Design the closure for a filling neck on a glass sample cell. It is pushed in and pulled out by gloved fingers many times a day.

Measured down from the top of the neck's lip:
- The mouth narrows from 6.8 mm diameter at the lip to 5.6 mm at 2 mm.
- A ground 1:10 seat continues to 5.0 mm diameter at 8 mm.
- The liquid bore starts at 11.5 mm; stay out of it, as a light beam passes there.

The instrument's lid is 8.6 mm above the lip. The neck is borosilicate glass, at least 1.2 mm thick around the seat, and may see 7 MPa of hoop tension.

The closure must seal without grease against water and ethanol from 5 to 60 °C, leach nothing, and hold itself in place. Pushing or pulling may take 12 N. It may be knocked sideways with 10 N at its top. We need 4,000 a year.

PTFE resists both liquids and seals on ground glass without grease. It shrinks far more than glass, though, so a solid plug would lose its grip when cold. I drill a 3.8 mm hollow 4.5 mm deep from the tip, plus the drill point, which leaves a springy skirt about 0.7 mm thick at the seal.

A 1.5 mm land near the tip is 0.04 mm larger than the seat when home. Its 54 N, to be tested, puts about 6 MPa of hoop tension in the neck. With friction of 0.12 on a slope of 0.05, that means 9.2 N to close and 3.8 N to open, and the taper locks itself.

Above the land the cone stands 0.03 mm a side off the seat and only guides. The plug reaches 7 mm down, 4.5 mm short of the bore. The rounded 8 mm head ends 5.6 mm above the lip.

The part is drilled and turned from rod in one chucking, tip outward, which keeps hollow and land concentric.

The part in FreeCAD (millimetres):

```python
"""Stopper. A taper plug with a hollow end; z = 0 is level with the lip when it is seated."""

import math
import FreeCAD as App
import Part
from FreeCAD import Vector

NECK_TOP = 21
MOUTH_DEPTH = 2
TAPER = 1 / 10
SEAT_D = 5.6  # at its wide end
SEAT_TOP = NECK_TOP - MOUTH_DEPTH
HEAD_D = 8
HEAD_H = 3
HEAD_R = 1
HEAD_Z = 2.6
GROOVE_D = 5.5
GROOVE_W = 0.5
SHOULDER_Z = HEAD_Z - GROOVE_W
COLLAR_D = 6.4
SHOULDER_CHAMFER = (COLLAR_D - GROOVE_D) / 2
COLLAR_LEAD = 0.5  # from the collar down to the cone
PLUG_LENGTH = 7
TIP_CHAMFER = 0.3
HOLLOW_D = 3.8
HOLLOW_DEPTH = 4.5
DRILL_ANGLE = 118
DRILL_POINT = HOLLOW_D / 2 / math.tan(math.radians(DRILL_ANGLE / 2))
LAND = 1.8  # from the tip to the top of the sealing land, tip chamfer included
RELIEF = 0.1  # off the diameter above the land, where the cone only guides
SQUEEZE = 0.04  # on the seated land's diameter; 0.02 at 5 C, 0.065 at 60 C


def seat_radius(z):
    """Radius of the ground seat at z above the liquid bore's axis, which lies NECK_TOP below the lip."""
    return (SEAT_D - TAPER * (SEAT_TOP - z)) / 2


def land_radius(z):
    """Radius of the stopper's sealing land at z above the lip."""
    return seat_radius(NECK_TOP + z) + SQUEEZE / 2


def plug_flank():
    """The stopper's outside as (radius, height), from the tip up: chamfer, land, guiding cone, foot of the collar."""
    tip, land_z = -PLUG_LENGTH, LAND - PLUG_LENGTH
    return [(land_radius(tip) - TIP_CHAMFER, tip), (land_radius(tip + TIP_CHAMFER), tip + TIP_CHAMFER),
            (land_radius(land_z), land_z), (land_radius(land_z), land_z + RELIEF / TAPER),
            (land_radius(-COLLAR_LEAD) - RELIEF / 2, -COLLAR_LEAD), (COLLAR_D / 2, 0)]


# Cone and collar
profile = [(0, -PLUG_LENGTH), *plug_flank(), (COLLAR_D / 2, SHOULDER_Z - SHOULDER_CHAMFER),
           (COLLAR_D / 2 - SHOULDER_CHAMFER, SHOULDER_Z), (0, SHOULDER_Z), (0, -PLUG_LENGTH)]
wire = Part.makePolygon([Vector(r, 0, z) for r, z in profile])
plug = Part.Face(wire).revolve(Vector(0, 0, 0), Vector(0, 0, 1), 360)

# Groove and head
groove = Part.makeCylinder(GROOVE_D / 2, GROOVE_W, Vector(0, 0, SHOULDER_Z))
head = Part.makeCylinder(HEAD_D / 2, HEAD_H, Vector(0, 0, HEAD_Z))
head = head.makeFillet(HEAD_R, [e for e in head.Edges if isinstance(e.Curve, Part.Circle)])
stopper = plug.multiFuse([groove, head]).removeSplitter()

# Hollow, drilled from the tip
hollow = Part.makeCylinder(HOLLOW_D / 2, HOLLOW_DEPTH, Vector(0, 0, -PLUG_LENGTH))
drill_point = Part.makeCone(HOLLOW_D / 2, 0, DRILL_POINT, Vector(0, 0, HOLLOW_DEPTH - PLUG_LENGTH))
stopper = stopper.cut(hollow.fuse(drill_point))

result = stopper
Part.show(result)
```
